Carry the weapon motor of a combat robot and tie the rotor's two uprights together. Datum: x left from the centre plane, y rearward from the lower edge of the hull's front face, z from the floor.

- Motor: mounting face at x 0, body to the left, 31 mm across at the face and widening to 35 mm at x 5, axis at y 68.4, z 25; four M3 threads on a 19 × 25 mm cross. An 8 mm retaining ring turns at its centre. Its pulley, 30 mm across, runs at x −18.8 to −3.8.
- Uprights: inner faces at x ±13.5, 8 mm thick, rear edges at y 46.5. M4 screws come through slots at z 35: left at y 23 and 37, right at y 37.
- Travel of 2 mm in y tensions the belt, with fine adjustment; 40 N in each span.
- The belt loops round rotor and motor at x −10.8 to −4.8.
- The blade sweeps a 41 mm radius about y 3, z 49, within x ±3.
- Shock loads; two a year.

The bracket has to reach both uprights past a blade and through a belt loop, and keep the motor square. I mill it from one block of aluminium 7075-T6, which avoids joints that could shift in a hit.

A 3 mm web, 28 mm high, carries the motor. It has a 10 mm centre hole round the retaining ring and four countersunk holes, so the screw heads stay out of the pulley's way. A 3 mm flange at right angles stiffens it.

Two lugs, 8 mm high, run forward to the uprights and stay at least 5 mm from the centre plane, 2 mm clear of the blade. The right lug passes inside the belt loop. They hold three M4 threads, two left and one right.

Behind the right upright an arm 4.5 mm thick takes an M3 jack screw. It pushes against the upright's rear edge and draws the belt tight before the M4 screws are locked. Inner corners have 3.5 mm radii for the cutter.

The model, in FreeCAD:

```python
"""Motor bracket. Carries the motor and ties the uprights together; its right lug passes through the belt's loop. Origin: the robot's"""

import FreeCAD as App
import Part
from FreeCAD import Vector
from math import cos, pi, radians, sin, sqrt

BAY_X, UPRIGHT_T = 13.5, 8
UPRIGHT_X = BAY_X + UPRIGHT_T
UPRIGHT_BACK = 46.5
ROTOR_Y, ROTOR_Z = 3, 49
BELT_PITCH = 3
BELT_TEETH = 78
HUB_PITCHES, PULLEY_TEETH = 35, 28  # the hub has no teeth: at 40 N a span the belt slips on it from about 0.6 N m
MOTOR_SHAFT_D = 5
MOTOR_Z = 25
MOTOR_CROSS = (19, 25)
BRACKET_T, BRACKET_W, BRACKET_R = 3, 28, 3.5
LUG_X = 5
LUG_H = 8
LUG_END = 4.5
LUG_Y = {1: (23, 37), -1: (37,)}
LUG_Z = MOTOR_Z + (BRACKET_W - LUG_H) / 2
JACK_Y = 48
JACK_T = 4.5
BELT_SPAN = BELT_PITCH * (BELT_TEETH - (HUB_PITCHES + PULLEY_TEETH) / 2)
BELT_STEP = BELT_PITCH * (HUB_PITCHES - PULLEY_TEETH) / pi
BELT_CENTRES = (BELT_SPAN + sqrt(BELT_SPAN**2 - 2 * BELT_STEP**2)) / 4
MOTOR_Y = ROTOR_Y + sqrt(BELT_CENTRES**2 - (ROTOR_Z - MOTOR_Z) ** 2)
BRACKET_WEB = [(BAY_X, UPRIGHT_BACK + BRACKET_T), (0, UPRIGHT_BACK + BRACKET_T), (0, MOTOR_Y + BRACKET_W / 2), (-BRACKET_T, MOTOR_Y + BRACKET_W / 2)]  # x, y
BRACKET_ANGLE = [*BRACKET_WEB, (-BRACKET_T, UPRIGHT_BACK), (BAY_X, UPRIGHT_BACK)]
JACK_RELIEF = ((-BAY_X, JACK_Y), (-BAY_X + BRACKET_R, JACK_Y - BRACKET_R), (-BAY_X, JACK_Y - 2 * BRACKET_R))  # an arc that clears the upright's corner
BRACKET_LUGS = [*BRACKET_WEB, (-BRACKET_T, JACK_Y + JACK_T), (-UPRIGHT_X, JACK_Y + JACK_T), (-UPRIGHT_X, JACK_Y), JACK_RELIEF, (-BAY_X, LUG_Y[-1][0] - LUG_END),
                (-LUG_X, LUG_Y[-1][0] - LUG_END), (-LUG_X, UPRIGHT_BACK), (LUG_X, UPRIGHT_BACK), (LUG_X, LUG_Y[1][0] - LUG_END), (BAY_X, LUG_Y[1][0] - LUG_END)]
CLEAR = {2: 2.4, 3: 3.4, 4: 4.5}
SUNK_HEAD = {3: 6.72, 4: 8.96}
SIDES = (1, -1)
X_AXIS, Y_AXIS = Vector(1, 0, 0), Vector(0, 1, 0)


def polar(r, angle):
    return r * cos(radians(angle)), r * sin(radians(angle))


MOTOR_HOLES = [polar(MOTOR_CROSS[k % 2] / 2, 45 + 90 * k) for k in range(4)]
RIB_X = BAY_X + UPRIGHT_T / 2


def corner_arc(before, corner, after, z):
    """Start, middle and end of the arc that rounds a square corner."""
    p = Vector(*corner, z)
    a, b = [(Vector(*q, z) - p).normalize() * BRACKET_R for q in (before, after)]
    return [p + a, p + (a + b) * (1 - sqrt(0.5)), p + b]


def prism(outline, rounded, z, height):
    """The outline, raised from z. An item of three points is an arc; the corners in rounded get BRACKET_R."""
    pieces = []
    for i, item in enumerate(outline):
        if item in rounded:
            pieces.append(corner_arc(outline[i - 1], item, outline[(i + 1) % len(outline)], z))
        elif len(item) == 3:
            pieces.append([Vector(*p, z) for p in item])
        else:
            pieces.append([Vector(*item, z)])
    edges = []
    for piece, following in zip(pieces, pieces[1:] + pieces[:1]):
        if len(piece) == 3:
            edges.append(Part.Arc(*piece).toShape())
        edges.append(Part.LineSegment(piece[-1], following[0]).toShape())
    return Part.Face(Part.Wire(edges)).extrude(Vector(0, 0, height))


root = (0, UPRIGHT_BACK + BRACKET_T)
angle = prism(BRACKET_ANGLE, [root], MOTOR_Z - BRACKET_W / 2, BRACKET_W - LUG_H)
lugs = prism(BRACKET_LUGS, [root, (-BRACKET_T, JACK_Y + JACK_T), *[(s * LUG_X, UPRIGHT_BACK) for s in SIDES]], LUG_Z - LUG_H / 2, LUG_H)
bracket = angle.fuse(lugs).removeSplitter()

bracket = bracket.cut(Part.makeCylinder(MOTOR_SHAFT_D, BRACKET_T, Vector(-BRACKET_T, MOTOR_Y, MOTOR_Z), X_AXIS))
for y, z in MOTOR_HOLES:
    place = Vector(-BRACKET_T, MOTOR_Y + y, MOTOR_Z + z)
    hole_r, head_r = CLEAR[3] / 2, SUNK_HEAD[3] / 2
    bracket = bracket.cut(Part.makeCylinder(hole_r, BRACKET_T, place, X_AXIS))
    bracket = bracket.cut(Part.makeCone(head_r, hole_r, head_r - hole_r, place, X_AXIS))
for y in LUG_Y[1]:
    bracket = bracket.cut(Part.makeCylinder(2, 2 * BAY_X, Vector(-BAY_X, y, LUG_Z), X_AXIS))
bracket = bracket.cut(Part.makeCylinder(1.5, JACK_T, Vector(-RIB_X, JACK_Y, LUG_Z), Y_AXIS))

result = bracket
Part.show(result)
```
